Each of the two carbon prongs of a prosthetic forefoot ends in a pocket of the elastic sole, and this part fills the room between them. Taking the lower edge of the prong's end as datum and a line rising 12 degrees rearward as base, the prong is 2.9 mm thick, 12 mm wide at the end and 13 mm some 19 mm further back. The pocket's front wall lies 5 mm ahead and its ceiling 5.8 mm above, parallel to the base line; its front corners are rounded to 4 mm and its ceiling edge to 1.2 mm. The prong's upper face rises 13.5 degrees rearward. The pocket's floor runs forward from the datum on a line that rises only 5 degrees rearward, and meets the front wall in a 4 mm round. The pocket is 12.6 mm wide at its front wall and 13.4 mm some 15 mm behind the datum, where the wall toward the other prong turns away. The sole, which yields at 27 MPa, pulls back on each prong with about 1.05 kN at every step and twice that at the rated load, and must sit without play. Two per foot make 2,000 a year.

Left bare, the prong's end would press on the sole with 1,050 / (12 × 2.9) = 30 MPa, past its yield. The cap puts a solid nose in front, as wide as the prong and about 5.4 mm high, which brings that down to some 16 MPa. At the rated load it doubles and passes yield, so tests must watch the pocket.

The nose has to be hard to spread the force, hence glass-filled nylon, injection moulded.

It is 5.5 mm long for a 5 mm gap, and this 0.5 mm keeps the sole taut. A tongue about 3 mm thick runs back over the prong for 18 mm and stands 0.2 mm over the ceiling, so nothing rattles up and down. At each side the pocket leaves some 0.3 mm, and there only the friction of this squeeze and of the taut sole holds the cap; if the sole shifts sideways in tests, the cap must be widened to fill the pocket. Its upper edges are rounded like the pocket, and the sides have 1 degree of draft. The cap is bonded to the prong.

The model, in build123d:

```python
"""Toe cap, drawn at its place in the foot's side view (y, z), with the toes toward -Y.

The lower edge of the prong's end lies at TIP_AT, and x counts from the prong's middle.
The midfoot joint is the sloping flat further back where two other carbon leaves, not the prong's, are screwed together; the base line is parallel to it.
"""

from math import acos, cos, radians, sin, tan
from build123d import *

SLOPE = 12                  # of the midfoot joint
MIDFOOT_AT = (100.5, 14.2)  # y, z of the attachment spring's lower front edge
LEAF_W = 36
JOINT_T = 6                 # the attachment spring, along the slope
INSTEP_AT, INSTEP_ANGLE = (100, 26.5), 13.5
TIP_AT = (34.5, 7.8)
TIP_ANGLE = 5
LINER_T = 1
RELIEF_Y = 147.5
PRONG_X = 11.5
PRONG_TIP_W = 12
PRONG_W = LEAF_W - 2 * PRONG_X
PRONG_Y = 52
CROTCH_Y = 62.5
DRAFT = 1
TOE_CEILING = JOINT_T + LINER_T + 6.3   # over the midfoot joint's face, and parallel to it
TOE_ROOT_R, TOE_ROOF_R = 4, 1.2         # each toe pocket ends round at its floor and ceiling, because the sole's pull turns there
TOE_CAP_NOSE, TOE_CAP_END, TOE_CAP_R = 5, 51.5, 4
CAP_PRELOAD, CAP_SQUEEZE = 0.5, 0.2   # oversize at the nose, which keeps the sole taut, and under the ceiling
MIDFOOT = Location((0, *MIDFOOT_AT), (SLOPE, 0, 0))


def way(angle):
    return Vector(cos(radians(angle)), sin(radians(angle)))


def beside(line, distance):
    """The parallel, so far to the left."""
    return Vector(line[0]) + way(line[1] + 90) * distance, line[1]


def meet(a, b):
    across = way(b[1] + 90)
    return Vector(a[0]) + way(a[1]) * ((Vector(b[0]) - Vector(a[0])).dot(across) / way(a[1]).dot(across))


def upright(y):
    return (y, 0), 90


def corner(a, b, radius=0):
    point = meet(a, b)
    return point.X, point.Y, radius


def corners(*sides):
    """Corners (x, y, radius) of a closed outline, from its sides: (line, radius at its end)."""
    return [corner(a, b, r) for (a, r), (b, _) in zip(sides, sides[1:] + sides[:1])]


def both_sides(half):
    return half + [(-x, y, r) for x, y, r in reversed(half) if x]


def rounded(points):
    """For each corner (x, y, radius): the start, middle, end and centre of its arc."""
    arcs = []
    for k, (x, y, r) in enumerate(points):
        p = Vector(x, y)
        if not r:
            arcs.append((p, None, p, None))
            continue
        a, b = ((Vector(q[:2]) - p).normalized() for q in (points[k - 1], points[(k + 1) % len(points)]))
        half, inward = acos(a.dot(b)) / 2, (a + b).normalized()
        centre = p + inward * (r / sin(half))
        arcs.append((p + a * (r / tan(half)), centre - inward * r, p + b * (r / tan(half)), centre))
    return arcs


def path(points, close=False):
    """Lines and arcs through corners (x, y, radius)."""
    arcs, edges = rounded(points), []
    for (start, middle, end, _), following in zip(arcs, arcs[1:] + arcs[:close]):
        if middle is not None:
            edges.append(Edge.make_three_point_arc(start, middle, end))
        edges.append(Edge.make_line(end, following[0]))
    return edges


def outline(points, plane=Plane.XY):
    """The face inside corners (x, y, radius)."""
    area = sum(a[0] * b[1] - a[1] * b[0] for a, b in zip(points, points[1:] + points[:1]))
    return plane * Face(Wire(path(points if area > 0 else points[::-1], close=True)))


INSTEP = (INSTEP_AT, INSTEP_ANGLE)
JOINT = (MIDFOOT_AT, SLOPE)
TIP, TIP_END = (TIP_AT, TIP_ANGLE), (TIP_AT, SLOPE + 90)


def along_slope(point):
    """How far a point of the side view lies behind the front end of the midfoot joint."""
    return (Vector(point) - Vector(MIDFOOT_AT)).dot(way(SLOPE))


TIP_S = along_slope(TIP_AT)
PRONG_S, CROTCH_S, RELIEF_S = (along_slope(meet(INSTEP, upright(y))) for y in (PRONG_Y, CROTCH_Y, RELIEF_Y))
NOSE_S = TIP_S - TOE_CAP_NOSE


def cap_half_width(s):
    """A toe cap flares from its nose to the prong's full width."""
    return (PRONG_TIP_W + (PRONG_W - PRONG_TIP_W) * (s - NOSE_S) / (PRONG_S - NOSE_S)) / 2


CAP_TOP = TOE_CEILING + CAP_SQUEEZE
TOE_CAP_PROFILE = corners(
    (beside(TIP_END, TOE_CAP_NOSE + CAP_PRELOAD), TOE_ROOT_R), (TIP, 0), (TIP_END, 0), (INSTEP, 0),
    ((meet(INSTEP, upright(TOE_CAP_END)), SLOPE + 90), 0), (beside(JOINT, 30), 0))

plan = both_sides([(cap_half_width(s), s, r) for s, r in ((PRONG_S + 5, 0), (NOSE_S - CAP_PRELOAD, TOE_CAP_R))])
with BuildPart() as cap:
    extrude(outline(plan, Plane(MIDFOOT).offset(CAP_TOP)), -12, taper=DRAFT)
    fillet(cap.faces().sort_by(MIDFOOT.z_axis)[-1].edges(), TOE_ROOF_R)
    extrude(outline(TOE_CAP_PROFILE, Plane.YZ), LEAF_W / 2, both=True, mode=Mode.INTERSECT)

result = cap.part
```
